- Passes a robot's tool-roll drive from a central shaft to a parallel one, 60 mm away, at equal speed. The gear on that shaft will be cut with the same teeth.
- Datum: the shoulder on the central shaft, forward positive.
- Shaft seat: Ø16.03 from 0 to 20.5. A 4 × 4 × 8 key is centred at 5 mm and stands 1.5 mm proud.
- Another gear ends 3 mm behind the shoulder.
- The gear turns in a Ø68 pocket whose floor is at 21 mm.
- Peak torque 13.3 Nm; oil bath.
- Flanks can't be ground after hardening.
- Output: 1,500 a year.

Equal speed at 60 mm means a pitch circle of Ø60. I choose module 1.5 with 40 teeth. The tip is then Ø63, 2.5 mm inside the pocket wall.

The tooth force is 13.3 / 0.03 = 443 N. With a width of 10 mm and a form factor of 0.39 the root sees 443 / (10 × 1.5 × 0.39) = 76 MPa, which is low for 16MnCr5. The 10 mm also cover the key's full length.

A 16 mm bore on the Ø16.03 seat gives 0.03 mm of interference, about 180 MPa of pressure. At a friction of 0.12, less chamfers and keyway, that carries some 70 Nm, so the press fit drives and the key only stops creep.

The blank is a plain disc, turned, hobbed and case-hardened. Hardening moves the teeth a little, so each is cut 0.02 modules thin. Only the bore is ground afterwards.

The part in CadQuery (millimetres):

```python
"""Transfer gear 6."""

import math
import cadquery as cq

PRESSURE_ANGLE = 20
BACKLASH = 0.02  # of the module, on each gear; hobbed and hardened teeth need more than ground ones

module, teeth, width, bore = 1.5, 40, 10, 16
key_width, key_height, key_sunk = 4, 4, 2.5  # DIN 6885 A


def polar(r, angle):
    return r * math.cos(math.radians(angle)), r * math.sin(math.radians(angle))


def involute(angle):
    return math.tan(angle) - angle


def half_tooth(module, teeth, r):
    """Half the angle, in degrees, that a tooth takes up at radius r."""
    pressure = math.radians(PRESSURE_ANGLE)
    base = module * teeth / 2 * math.cos(pressure)
    at_pitch = (math.pi / 2 - BACKLASH) / teeth
    return math.degrees(at_pitch + involute(pressure) - involute(math.acos(min(base / r, 1))))


def toothed(module, teeth):
    """The outline of a spur gear with a tooth on +x."""
    tip, step = module * (teeth + 2) / 2, 360 / teeth
    root = tip - 2.25 * module
    flank = [(r, half_tooth(module, teeth, r)) for r in (root + (tip - root) * k / 6 for k in range(7))]
    profile = cq.Workplane("XY").moveTo(*polar(root, -flank[0][1]))
    for k in range(teeth):
        rising, falling = ([polar(r, k * step + side * a) for r, a in flank] for side in (-1, 1))
        profile = (
            profile.spline(rising[1:], includeCurrent=True)
            .lineTo(*falling[-1])
            .spline(falling[-2::-1], includeCurrent=True)
        )
        if k < teeth - 1:
            profile = profile.lineTo(*polar(root, (k + 1) * step - flank[0][1]))
    return profile.close()


keyway_reach = bore / 2 + key_height - key_sunk + 0.3
keyway = cq.Workplane("XY").box(keyway_reach, key_width, width, centered=(False, True, False))

result = (
    toothed(module, teeth)
    .extrude(width)
    .faces(">Z")
    .workplane(origin=(0, 0, 0))
    .hole(bore)
    .edges("%CIRCLE")
    .chamfer(0.5)
    .cut(keyway)
)
```
